- Upper floor of a court robot; carries computer and control board, 0.3 kg in all, with jolts of 20 g.
- Datum: the robot's middle, on the line of the two front posts; y runs rearward.
- Posts: M3, at x = ±57, y = 0 and 137.
- Computer: four M3 spacers, 86 x 58 mm apart, centred at y = 45.
- Control board: four M3 spacers, 96 x 62 mm apart, centred at y = 123. All eight spacers press into 4.2 mm holes.
- Motor leads rise at x = ±31, y = 25.5, through grommets for 18 mm holes.
- Leads also run along both side edges.
- Room: 8.5 mm ahead of the datum; at the sides x = ±63; the body's inside narrows to x = ±71 at y = 144 and ±59 at y = 160.
- 100 a year.

Everything here is a hole in one plane, so a laser-cut sheet is the cheapest answer. I use aluminium 5052, 2 mm thick, and tumble it because leads lie on its edges.

A jolt of 20 g on 0.3 kg is 59 N. Spread over the 137 mm between posts, it gives 59 x 137 / 8 = 1,010 N mm. The weakest row is through the two grommet holes, where 88 mm of width remains: 59 mm³, so 17 MPa.

The sheet is 124 mm wide and runs from 6 mm ahead of the front posts to y = 160. Square rear corners would stand at x = 62 where the body is only 59 wide, so they are cut back to 54. The spacers' holes are drilled and reamed in a jig, since a press fit asks for more than a laser edge gives. The posts' holes are a free 3.4 mm.

CAD program (build123d, mm):

```python
"""Deck. Here y = 0 lies 63 ahead of the brief's datum, the line of the front posts; z = 0 is the sheet's underside."""

from build123d import *

PLATE_Z = 17
PLATE_T = 4
FLOOR = PLATE_Z + PLATE_T
AXLE_Y = 88.5
POSTS, POST_L = [(x, y) for y in (63, 200) for x in (-57, 57)], 50
DECK_Z, DECK_T, DECK_HALF, DECK_Y = FLOOR + POST_L, 2, 62, (57, 223)
GROMMET_X, GROMMET_HOLE, STANDOFF_D = 31, 18, 4.2
SHORT_STANDOFF = 10
COMPUTER_Y = 108
COMPUTER_HOLES = [(x, y) for y in (-29, 29) for x in (-43, 43)]
CONTROL_AT, CONTROL_SIZE = (0, 186, DECK_Z + SHORT_STANDOFF), (104, 70)
BOARD_INSET = 4
CUT = Mode.SUBTRACT


def both(points):
    """The points and their mirror images across the robot's middle."""
    return [(side * x, *rest) for x, *rest in points for side in (1, -1)]


def board_holes(size):
    return [(x * (size[0] / 2 - BOARD_INSET), y * (size[1] / 2 - BOARD_INSET)) for y in (-1, 1) for x in (-1, 1)]


def shifted(points, at):
    return [(at[0] + x, at[1] + y) for x, y in points]


COMPUTER_SCREWS = shifted(COMPUTER_HOLES, (0, COMPUTER_Y))
CONTROL_SCREWS = shifted(board_holes(CONTROL_SIZE), CONTROL_AT)


def deck_holes():
    """The deck's holes, by diameter."""
    return {3.4: POSTS, GROMMET_HOLE: both([(GROMMET_X, AXLE_Y)]), STANDOFF_D: COMPUTER_SCREWS + CONTROL_SCREWS}


with BuildPart() as deck:
    with BuildSketch() as plan:
        side = [(DECK_HALF, DECK_Y[0]), (DECK_HALF, DECK_Y[1] - 16), (DECK_HALF - 8, DECK_Y[1])]
        Polygon(*side, *((-x, y) for x, y in reversed(side)), align=None)
        fillet(plan.vertices(), 4)
        for d, points in deck_holes().items():
            with Locations(*points):
                Circle(d / 2, mode=CUT)
    extrude(amount=DECK_T)

result = deck.part
```
